The upright in the middle of a waiter robot carries shoulders, arms and two loaded trays. One per robot, 200 a year.

Heights are from its lower end, which stands on a 104 mm square steel foot plate.

- A collar plate 6.35 mm thick, underside at 298.4, ties it to the upper deck.
- A waist plate 3 mm thick has its underside at 817.5.
- Both plates have a 38.8 mm square opening with 4 mm corners, and all plates are steel.
- A cap plate, 64 x 48 mm, closes the top. Its underside crosses the axis at 1,003.5 and leans 5 degrees backward, so it is lower at the rear.

The trays bend the upright forward with about 50 N m, constant from the collar to the top. Their load hangs 0.29 m ahead of the axis and should sink no more than 2 mm through this bending. Cables run outside.

The openings call for a 38.1 mm square section, which goes in with 0.7 mm of play. A tube does the work, and S235 welds to the four plates. With a wall of 1.9 mm and rounded corners its section modulus is about 2,980 mm³, so 50 N m gives 17 N/mm².

Stiffness matters more than strength here. Over the 699 mm above the collar the tube turns by 50,000 x 699 / (210,000 x 56,800) = 0.0029 rad. At 0.29 m ahead that lowers the load by 0.85 mm, within the 2 mm allowed. A heavier wall would only add weight high up.

Making it takes two saw cuts. The lower end is square. The upper end is mitred by 5 degrees, which leaves the rear wall 3.3 mm shorter than the front one, so the cap lies flat on all four walls with the right lean. There are no holes; every plate is welded on.

The model, in CadQuery:

```python
"""Mast."""

import math
import cadquery as cq

WAIST = 990
LEAN = 5
SHOULDER_H = 224
PLATE = 4.76
BASE_Z = 70
BASE_T = 6.35
LOW_PILLAR = 100
BASE_TOP = BASE_Z + BASE_T
DECK_Z = BASE_TOP + LOW_PILLAR
DECK_TOP = DECK_Z + PLATE
MAST, MAST_WALL, MAST_Y, TUBE_R = 38.1, 1.9, 18, 4
FOOT_T = 6.35
BAR = 31.75
SHOULDER_AT = cq.Vector(
    0,
    SHOULDER_H * math.sin(math.radians(LEAN)),
    WAIST + SHOULDER_H * math.cos(math.radians(LEAN)),
)
MAST_L = (
    SHOULDER_AT.z
    - (BAR / 2 + FOOT_T) / math.cos(math.radians(LEAN))
    - (MAST_Y - SHOULDER_AT.y) * math.tan(math.radians(LEAN))
    - DECK_TOP
    - FOOT_T
)
size = MAST
wall = MAST_WALL
low = 0
high = MAST_L
high_mitre = -LEAN

bore = (
    cq.Workplane("XY", origin=(0, 0, low))
    .rect(size - 2 * wall, size - 2 * wall)
    .extrude(high - low + size)
    .edges("|Z")
    .fillet(TUBE_R - wall)
)
tube = (
    cq.Workplane("XY", origin=(0, 0, low))
    .rect(size, size)
    .extrude(high - low + size)
    .edges("|Z")
    .fillet(TUBE_R)
    .cut(bore)
)

# side view of the mast, with its mitred top
rise = size * math.tan(math.radians(high_mitre))
side = (
    cq.Workplane("YZ")
    .polyline([(-size, low), (size, low), (size, high + rise), (-size, high - rise)])
    .close()
    .extrude(size, both=True)
)

result = tube.intersect(side)
```
